The front of a work light's head needs a rim that clamps a plastic reflector onto a rubber seal and guards the edges. Take the rear face of the housing's flange as datum. The flange is 2 mm thick and 136.2 x 105.2 mm, its corners cut by 16.4 mm along the long sides and 11.4 mm along the short ones. The reflector's rim is 129 x 92 mm, and its front must be held 5.9 mm from the datum. Its raised plate, 116 x 85 mm with 10.5 mm corners, stands through the opening and is domed to a 900 mm radius, 13.3 mm high in the middle. M3 x 8 screws come from behind at 47 mm to each side and 49.3 mm up and down, their heads seated 1.5 mm behind the datum. The lamp gets knocked about outdoors; 50,000 are made a year.

A rim that must press evenly between only four screws has to be stiff, so it is die-cast in A380 and powder coated. It measures 141 x 110 mm, with cut corners that follow the flange, and its skirt covers the flange's edge.

The section is a channel with walls of about 2 mm, open to the rear: stiff for its weight, and even for casting. The inner wall stops 5.9 mm from the datum and is the edge that presses the reflector's rim. The opening clears the plate by 0.4 mm all round, and the face follows the same 900 mm dome, 0.3 mm lower.

Four bosses end on the flange's front face, so the screws pull metal to metal and the seal's gap stays fixed. Each is tied to the skirt by a rib. The threads are blind, 6 mm deep, and take 4.5 mm of screw, so nothing shows in front.

CAD program (FreeCAD, mm):

```python
"""Frame."""

from math import radians, sin, tan
import FreeCAD as App
import Part
from FreeCAD import Vector

WALL, ROOT_R, CROWN_R = 2, 0.8, 900
FRAME_W, FRAME_H, FRAME_TOP, FRAME_CUT, FRAME_R = 141, 110, 13, (18, 12.5), 5
PLATE_W = 116
PLATE_H = 85
PLATE_R = 10.5
PLATE_PLAY = 0.4
CASE_SCREWS = [(x, y) for x in (-47, 47) for y in (-49.3, 49.3)]
BOSS_D = 6
FRAME_TAP = (3, 2.5, 6, 6.8)
GASKET_GAP = 1.9
RIM_Z = WALL + GASKET_GAP
LIP_Z = RIM_Z + WALL


def crown(top):
    """The large sphere that the head's front follows."""
    # lying on its side, so that its poles and seam stay clear of the front
    ball = Part.makeSphere(CROWN_R).rotated(Vector(0, 0, 0), Vector(0, 1, 0), 90)
    return ball.translated(Vector(0, 0, top - CROWN_R))


def rounded(corners, radius, by, z):
    """A convex counterclockwise polygon with rounded corners, larger all round, at height z."""
    points = [Vector(x, y, z) for x, y in corners]
    following = points[1:] + points[:1]
    normals = [(q - p).normalize().cross(Vector(0, 0, 1)) for p, q in zip(points, following)]
    centres = [
        p - (normals[i - 1] + normals[i]) * (radius / (1 + normals[i - 1].dot(normals[i])))
        for i, p in enumerate(points)
    ]
    r = radius + by
    edges = []
    for i, c in enumerate(centres):
        m, n = normals[i - 1], normals[i]
        end = centres[(i + 1) % len(centres)]
        edges.append(Part.Arc(c + m * r, c + (m + n).normalize() * r, c + n * r).toShape())
        edges.append(Part.LineSegment(c + n * r, end + n * r).toShape())
    return Part.Wire(edges)


def frame_outline(inset=0, z=0):
    x, y, (cut_x, cut_y) = FRAME_W / 2, FRAME_H / 2, FRAME_CUT
    corners = [(x, cut_y - y), (x, y - cut_y), (x - cut_x, y), (cut_x - x, y),
               (-x, y - cut_y), (-x, cut_y - y), (cut_x - x, -y), (x - cut_x, -y)]
    return rounded(corners, FRAME_R, -inset, z)


def frame_block(inset, height, draft=3):
    """The frame's outline, raised to a height and narrowing upwards."""
    top_inset = inset + height * tan(radians(draft))
    return Part.makeLoft([frame_outline(inset), frame_outline(top_inset, height)], True, True)


def grown(width, height, radius, by, z):
    """A rounded rectangle, larger all round."""
    x, y = width / 2, height / 2
    return rounded([(x, -y), (x, y), (-x, y), (-x, -y)], radius, by, z)


def plate_opening(by, draft):
    """The plate's outline, larger all round, widening upwards from the lip."""
    flare = FRAME_TOP * tan(radians(draft))
    return Part.makeLoft([
        grown(PLATE_W, PLATE_H, PLATE_R, by, LIP_Z),
        grown(PLATE_W, PLATE_H, PLATE_R, by + flare, LIP_Z + FRAME_TOP),
    ], True, True)


def crown_edges(shape):
    """The edges around the spherical front."""
    return [e for f in shape.Faces if isinstance(f.Surface, Part.Sphere) for e in f.Edges]


def placed(shape, places, z):
    """Copies of a shape at the given places, at height z."""
    return [shape.translated(Vector(x, y, z)) for x, y in places]


def posts(places, d, z0, z1, draft=1):
    """Round bosses from z0 to z1, d across at z1."""
    root = d / 2 + abs(z1 - z0) * sin(radians(draft))
    r0, r1 = (root, d / 2) if z1 > z0 else (d / 2, root)
    return placed(Part.makeCone(r0, r1, abs(z1 - z0)), places, min(z0, z1))


def drilled(places, z, d, core, thread, depth):
    """Blind tapped holes: the thread at its major diameter, the tap drill and its point."""
    hole = Part.makeCylinder(d / 2, thread).multiFuse([
        Part.makeCylinder(core / 2, depth - thread, Vector(0, 0, thread)),
        Part.makeCone(core / 2, 0, 0.3 * core, Vector(0, 0, depth)),
    ])
    return placed(hole, places, z)


machined = True

channel = frame_block(WALL, FRAME_TOP).common(crown(FRAME_TOP - WALL))
channel = channel.cut(plate_opening(PLATE_PLAY + WALL, 3))
channel = channel.makeFillet(ROOT_R, crown_edges(channel))

frame = frame_block(0, FRAME_TOP + 1).common(crown(FRAME_TOP))
frame = frame.makeFillet(1.5, crown_edges(frame))
frame = frame.cut(plate_opening(PLATE_PLAY, 2))

# the rim of the plate's opening
rim = [e for e in crown_edges(frame)
       if abs(e.CenterOfMass.x) < 62 and abs(e.CenterOfMass.y) < 45]
frame = frame.makeFillet(1.8, rim)
frame = frame.cut(channel)
frame = frame.multiFuse(posts(CASE_SCREWS, BOSS_D - 0.4, 9.5, WALL, 2)).removeSplitter()

# each boss is tied to the skirt
flare = 7 * tan(radians(2))
sections = []
for x, y, z in [(3.5 / 2, 3 / 2, 0), (3.5 / 2 + flare, 3 / 2 + flare, 7)]:
    sections.append(Part.makePolygon([
        Vector(-x, -y, z), Vector(x, -y, z), Vector(x, y, z), Vector(-x, y, z), Vector(-x, -y, z),
    ]))
tie = Part.makeLoft(sections, True, True)
frame = frame.multiFuse(placed(tie, [(x, y * 1.06) for x, y in CASE_SCREWS], WALL))
frame = frame.removeSplitter()

if machined:
    frame = frame.cut(drilled(CASE_SCREWS, WALL, *FRAME_TAP))

result = frame
Part.show(result)
```
